This part catches a 40 kg robot when it is pushed over to its left or backward. It runs hidden under the skirt's hem. Datum: floor, centre line; x to the left, y to the rear.

- It hangs from three flat feet with M5 threads: at (193, -48) and (193, 22), 12.5 mm over the floor, and at (105, 229), 18.5 mm over it.
- Glued pads, 30 x 12 x 1.5 mm, go under its edge; their faces must be 6 mm over the floor or more.
- The hem is 229 mm from the centre at the side and 275 mm at the back. Reach as far out as it hides. Beside the wheels the hem gives way by 10 mm when it is touched.
- A wheel, 150 x 36 mm, turns at (168, 115).
- A caster sweeps 45 mm round (143, -117).
- Two switch screws at (192, 0) and (182, -22) must be reached from below. They slide in slots, 6 mm either way in x.
- The tail must pass the foot of a 1 in 12 ramp.
- All 393 N may rest on one point.
- 200 a year.

The skid has to be thin, wide and strong, so it is cut by laser from 5 mm S355 and powder coated, except where the pads are bonded.

Its outer edge follows the hem at up to 219 mm. A 44 x 98 mm window clears the wheel, whose chord at that height is only 83 mm. The front end keeps over 50 mm from the caster's axis. A notch between y = -30 and 8 opens the way to the switch screws and leaves a web 17 mm wide. The full weight midway between the two posts bends it with 393 x 70 / 4 = 6.9 N m, which is 97 MPa. Beside the wheel window I estimate 165 MPa, still to be tested.

Behind the wheel the plate is joggled up by 6 mm at 12 degrees. The tail's pad then lies 12 mm up, about 135 mm behind the axle: 5.1 degrees, against the ramp's 4.8. The same step meets the higher rear foot. Three countersunk screws keep the underside flush.

The model, in FreeCAD:

```python
"""Left skid."""

import math

import FreeCAD as App
import Part
from FreeCAD import Vector

WALL = 3
HEM_Z = 20
WAIST_Z = 892
HEM_R = 12
SKIRT = ((HEM_Z + HEM_R, 229, 215, 3, 0, 0, 60), (125, 229, 215, 3, 0, 0, 60), (275, 220, 205, 2.9, 0, 0, 48), (420, 203, 188, 2.8, 0, 0, 30),
         (540, 187, 169, 2.7, 0, 0, 16), (640, 173, 152, 2.6, 0, 0, 7), (750, 152, 128, 2.5), (840, 127, 102, 2.4), (WAIST_Z, 114, 90, 2.4))
HEM_SCREW_Z = 48
CLEAR = {3: 3.4, 4: 4.5, 5: 5.5, 6: 6.6, 8: 9}
PLATE_T = 5
BASE_Z = 128
TRACK = 336
AXLE_Y = 115
SKID = ((208, -108), (216, -70), (219, -30), (219, 50), (215, 100), (207, 143), (195, 178), (153, 178), (153, 217), (120, 237), (62, 250), (60, 234), (90, 217), (122, 217),
        (122, 70), (180, 8), (202, 8), (202, -30), (180, -30), (180, -60), (196, -108))  # the left one's corners; its notch lets a key reach the bump switch
SKID_R, SKID_WINDOW, SKID_BEND_Y, SKID_BEND, SKID_STEP = 5, (44, 98, 18), 184, 12, 6
SKID_CLEAR = 6
SKID_PAD_T = 1.5
SKID_Z, SKID_TAIL_Y = SKID_CLEAR + SKID_PAD_T, SKID_BEND_Y + SKID_STEP / math.tan(math.radians(SKID_BEND))
SKID_POSTS = [(side * 193, y) for side in (1, -1) for y in (-48, 22)]
LEG_D = 25
LEG_ANGLES = (9, 152)
BUFFER_FITTED = 20
COUNTERSINK = 11.2


def eased(rows, steps):
    """A function of 0..1 that runs smoothly through the rows, and never overshoots them."""
    rates = [[(v - u) / h for u, v in zip(a, b)] for a, b, h in zip(rows, rows[1:], steps)]
    slopes = [rates[0], *([2 * p * q / (p + q) if p * q > 0 else 0 for p, q in zip(a, b)] for a, b in zip(rates, rates[1:])), rates[-1]]
    marks = [sum(steps[:i]) for i in range(len(steps) + 1)]

    def row(s):
        k = max([0] + [i for i, m in enumerate(marks[:-1]) if m <= s * marks[-1]])
        t, h = (s * marks[-1] - marks[k]) / steps[k], steps[k]
        return [(1 + 2 * t) * (1 - t) ** 2 * a + t * (1 - t) ** 2 * h * p + t * t * (3 - 2 * t) * b + t * t * (t - 1) * h * q
                for a, b, p, q in zip(rows[k], rows[k + 1], slopes[k], slopes[k + 1])]
    return row


def profile(rows):
    rows = [(*r, 0, 0, 0)[:7] for r in rows]
    return eased(rows, [math.hypot(b[0] - a[0], max(abs(b[1] - a[1]), abs(b[2] - a[2]))) for a, b in zip(rows, rows[1:])])


def level(rows, z):
    """Where between 0 and 1 the rows reach height z."""
    low, high = 0, 1
    for _ in range(30):
        middle = (low + high) / 2
        low, high = (middle, high) if profile(rows)(middle)[0] < z else (low, middle)
    return low


def spot(rows, s, angle):
    """A point of the surface; the angle counts from the front toward +x."""
    z, a, b, n, x, y, train = profile(rows)(s)
    u, v = math.sin(math.radians(angle)), -math.cos(math.radians(angle))
    k = (abs(u) ** n + abs(v) ** n) ** (-1 / n)
    return Vector(x + a * u * k, y + (b + train * (v > 0)) * v * k, z)


def normal(rows, s, angle):
    out = (spot(rows, s, angle + 0.5) - spot(rows, s, angle - 0.5)).cross(spot(rows, s + 0.002, angle) - spot(rows, s - 0.002, angle))
    out.normalize()
    return out


def rounded(corners):
    """A flat face with these corners, each a point and its radius."""
    points = [p for p, _ in corners]
    bends = []
    for i, (p, r) in enumerate(corners):
        if r == 0:
            bends.append((p, p, p))
            continue
        u, v = points[i - 1] - p, points[(i + 1) % len(points)] - p
        u.normalize()
        v.normalize()
        half = u.getAngle(v) / 2
        inward = u + v
        inward.normalize()
        bends.append((p + u * (r / math.tan(half)), p + inward * (r / math.sin(half) - r), p + v * (r / math.tan(half))))
    edges = []
    for i, (start, middle, end) in enumerate(bends):
        edges.append(Part.LineSegment(bends[i - 1][2], start).toShape())
        if corners[i][1] > 0:
            edges.append(Part.Arc(start, middle, end).toShape())
    return Part.Face(Part.Wire(edges))


def folded(low, t):
    """The section of the skid's strip of thickness t, bent at a radius of t, with its middle line starting at height low."""
    h = t / 2
    lean = h * math.tan(math.radians(SKID_BEND / 2))
    high = low + SKID_STEP
    return rounded([(Vector(0, y, z), r) for y, z, r in (
        (-TRACK, low - h, 0), (SKID_BEND_Y + lean, low - h, 2 * t), (SKID_TAIL_Y + lean, high - h, t), (TRACK, high - h, 0),
        (TRACK, high + h, 0), (SKID_TAIL_Y - lean, high + h, 2 * t), (SKID_BEND_Y - lean, low + h, t), (-TRACK, low + h, 0))])


def inside_hem(angle, inset):
    """A place in plan so far inside the skirt's foot."""
    s = level(SKIRT, HEM_SCREW_Z)
    seat = spot(SKIRT, s, angle) - normal(SKIRT, s, angle) * inset
    return seat.x, seat.y


LEGS = [inside_hem(side * angle, WALL + BUFFER_FITTED + LEG_D / 2) for angle in LEG_ANGLES for side in (1, -1)]
SKID_SEATS = [Vector(x, y, z) for x, y, z in (*((*p, SKID_Z) for p in SKID_POSTS[:2]), (*LEGS[2], SKID_Z + SKID_STEP))]


def skid_outline():
    """The left skid from above."""
    width, length, r = SKID_WINDOW
    blank = rounded([(Vector(x, y, 0), SKID_R) for x, y in SKID])
    window = rounded([(Vector(TRACK / 2 + i * width / 2, AXLE_Y + j * length / 2, 0), r) for i, j in ((-1, -1), (1, -1), (1, 1), (-1, 1))])
    return blank, window


def make_left_skid():
    blank, window = skid_outline()
    up = Vector(0, 0, BASE_Z)
    skid = folded(SKID_Z + PLATE_T / 2, PLATE_T).extrude(Vector(TRACK, 0, 0))
    skid = skid.common(blank.extrude(up)).cut(window.extrude(up))
    for seat in SKID_SEATS:
        skid = skid.cut(Part.makeCylinder(CLEAR[5] / 2, PLATE_T, seat))
        skid = skid.cut(Part.makeCone(COUNTERSINK / 2, 0, COUNTERSINK / 2, seat))
    return skid.removeSplitter()


result = make_left_skid()
Part.show(result)
```
